Each lever of a pair of hedge shears ends in a flat steel tang, and needs a handle for one bare hand. Lengths run back from the handle's nose, on its axis.

- Tang: 4.1 mm thick and 96 mm long, 21.7 mm wide at the nose and 13 mm at its end, with 4.6 mm holes at 32 and 69 mm.
- A steel ring, 22 mm in the bore and 25 mm across its ends, sits from 1.5 to 14 mm and must be held from behind.
- Rivets: 4.5 mm, 26 mm from head seat to tail seat. Heads are 7.9 mm across; tails close on washers 10 mm across and 0.8 mm thick, with a tool that needs 12 mm.
- The palm is centred about 365 mm back, at worst 392 mm, and pulls 200 N in the plane of the tang.
- The other handle's axis is 97 mm away at 295 mm; 60 mm must stay clear between them.
- Length up to 500 mm.
- Frost, rain and dry sheds; light in the hand.
- 16,000 a year.

Oak is light and doesn't chill a bare hand, and it turns well, so the handle is a varnished turning, 435 mm long.

The joint sets the thick end. Ring and rear rivet, 61 mm apart, share the pull as a couple, which puts 1.25 kN on the rivet. At about 30 mm across, the shaft leaves 21 mm of wood along the hole, so the pressure is 13 MPa. The front hole is seven rivet diameters from the end.

The nose is 22.2 mm across, a press fit in the ring, and ends at a 26 mm shoulder that backs it. The 4 mm slot grips the tang. It is sawn from both sides and is 98 mm deep on the axis, so the tang doesn't bottom. Spot faces give rivet heads and washers flat seats.

Further back, the shaft slims to 24 mm for the fingers and swells to a domed butt that keeps the hand from slipping off. Two shallow ring grooves mark where the grip begins.

CAD program (CadQuery, mm):

```python
"""Handle."""

from math import sqrt
import cadquery as cq

HANDLE_L = 435
NOSE_R = 1
SEAT_L = 14
SHOULDER_D, SHOULDER_R = 26, 0.5
BELLY_AT, BELLY_D, BELLY_R = 42, 30.2, 280
WAIST_AT, WAIST_D, WAIST_R = 395, 24, 600
BUTT_AT, BUTT_D, BUTT_R = 431, 26.5, 8
DOME_D, DOME_R = 8, 18
GROOVES_AT = (286, 295)
GROOVE_R = 1
GROOVE_ROOT_D = 24.2
SLOT_L = 104
SLOT_W = 4
SAW_D = 125
SAW_OFFSET = 30
SAW_RUN = SLOT_L - sqrt((SAW_D / 2) ** 2 - (SAW_OFFSET - BELLY_D / 2) ** 2)
FERRULE_BORE = 22
FERRULE_GRIP = 0.2  # on kiln-dry oak; the tang wedges the split nose 0.1 more
RIVETS_AT = (32, 69)
RIVET_D = 4.5  # a drive fit in the oak
RIVET_GRIP = 26
BURR_T = 0.8
HEAD_SEAT_D, HEAD_SEAT_Z = 8.5, RIVET_GRIP / 2
BURR_SEAT_D, BURR_SEAT_Z = 12, RIVET_GRIP / 2 - BURR_T  # with room for the riveting tool


def outline(corners):
    """A sketch through corners (x, y, radius)."""
    points = [c[:2] for c in corners]
    sketch = cq.Sketch().polygon(points + points[:1])
    for x, y, radius in corners:
        if radius:
            sketch.reset().vertices(cq.selectors.NearestToPointSelector((x, y, 0))).fillet(radius)
    return sketch.reset()


def handle_profile():
    """Half the turned section, without the grooves: nose at the origin, butt toward -x."""
    seat = (FERRULE_BORE + FERRULE_GRIP) / 2
    return outline([(0, 0, 0), (0, seat, NOSE_R), (-SEAT_L, seat, 0), (-SEAT_L, SHOULDER_D / 2, SHOULDER_R),
                    (-BELLY_AT, BELLY_D / 2, BELLY_R), (-WAIST_AT, WAIST_D / 2, WAIST_R),
                    (-BUTT_AT, BUTT_D / 2, BUTT_R), (-HANDLE_L, DOME_D / 2, DOME_R), (-HANDLE_L, 0, 0)])


profile = handle_profile()
part = cq.Workplane("XY").placeSketch(profile).revolve(360, (0, 0, 0), (1, 0, 0))

grooves = (
    cq.Workplane("XY")
    .pushPoints([(-at, GROOVE_ROOT_D / 2 + 2 * GROOVE_R) for at in GROOVES_AT])
    .slot2D(4 * GROOVE_R, 2 * GROOVE_R, 90)
    .revolve(360, (0, 0, 0), (1, 0, 0))
)
part = part.cut(grooves)

# the tang's slot is sawn from both sides, and ends in the saw's arcs
for y in (SAW_OFFSET, -SAW_OFFSET):
    saw_cut = (
        cq.Workplane("XY", origin=(0, y, 0))
        .slot2D(2 * SAW_RUN + SAW_D, SAW_D)
        .extrude(SLOT_W / 2, both=True)
    )
    part = part.cut(saw_cut)

for side, seat_d, seat_z in ((1, HEAD_SEAT_D, HEAD_SEAT_Z), (-1, BURR_SEAT_D, BURR_SEAT_Z)):
    face = cq.Plane((0, 0, side * BELLY_D / 2), (1, 0, 0), (0, 0, side))
    part = (
        part.copyWorkplane(cq.Workplane(face))
        .pushPoints([(-at, 0) for at in RIVETS_AT])
        .cboreHole(RIVET_D, seat_d, BELLY_D / 2 - seat_z)
    )

result = part
```
